Two of these hold the plates of a small gear train apart, so 400,000 are needed a year.

- Main plate: brass, 1 mm thick, with a 3.2 mm hole. The pillar is fixed in it for good.
- Bridge: brass, 1 mm thick, with a 3.2 mm hole, removable. Its front face lies 4.5 mm behind the main plate's rear face.
- An M2 x 6 screw enters from behind the bridge and clamps it.
- The distance between the plates sets the end play of two arbors, about 0.1 mm in all, so it must hold to a few hundredths.
- The dial lies 1.8 mm in front of the main plate.
- The nearest gear leaves a radius of 5 mm free.

A screw at each end would need a second screw and could work loose, so the front end is staked. That calls for a ductile metal that also turns and taps well: a medium-leaded brass, C340, on an automatic lathe. Plain C260 can be staked too, but its machinability is only about 30% of free-cutting brass's, against 70% for C340, and its long chips would trouble so small a tap.

The body is 4.5 mm across and 4.5 mm long between its shoulders, and both are cut in one chucking, since this length is the one that matters. The front spigot is 3.22 mm, a light press in the plate. Its end is spread into a 4 mm rim, 0.35 mm high, well short of the dial.

At the rear the spigot is 3.17 mm, an easy fit in the bridge, and 0.9 mm long. It ends 0.1 mm inside the bridge, so the screw's head pulls on the bridge and not on the pillar. The M2 thread runs right through and gives the screw more than 5.5 mm of hold.

CAD program (CadQuery, mm):

```python
"""Pillar, drawn as staked. z runs forward, with the main plate's rear face at z = 8.5 and the bridge's front face at z = 4."""

import cadquery as cq

RUN = 0.03
PRESS = 0.02
PLATE_Z = 8.5
SCREW_D = 2
PLATE_T = 1
BRIDGE_Z = 3
PILLAR_D = 4.5
PILLAR_SPIGOT = 3.2
PILLAR_RIM_D = 4
STAKE_T = 0.35


def turned(outline):
    """A body of revolution about z, from its half section as (radius, z)."""
    return cq.Workplane("XZ").polyline(outline).close().revolve(360, (0, 0, 0), (0, 1, 0))


def stepped(start, steps, tip=0.1):
    """The half section of a shaft from z = start: each step is (diameter, z of its end). Both ends are chamfered."""
    side, z = [], start
    for d, end in steps:
        side += [(d / 2, z), (d / 2, end)]
        z = end
    first, last = side[0][0], side[-1][0]
    return [(0, start), (first - tip, start), (first, start + tip), *side[1:-1], (last, z - tip), (last - tip, z), (0, z)]


PILLAR = stepped(BRIDGE_Z + 0.1, [(PILLAR_SPIGOT - RUN, BRIDGE_Z + PLATE_T), (PILLAR_D, PLATE_Z), (PILLAR_SPIGOT + PRESS, PLATE_Z + PLATE_T),
                                  (PILLAR_RIM_D, PLATE_Z + PLATE_T + STAKE_T)])

result = turned(PILLAR).faces(">Z").workplane().hole(SCREW_D)
```
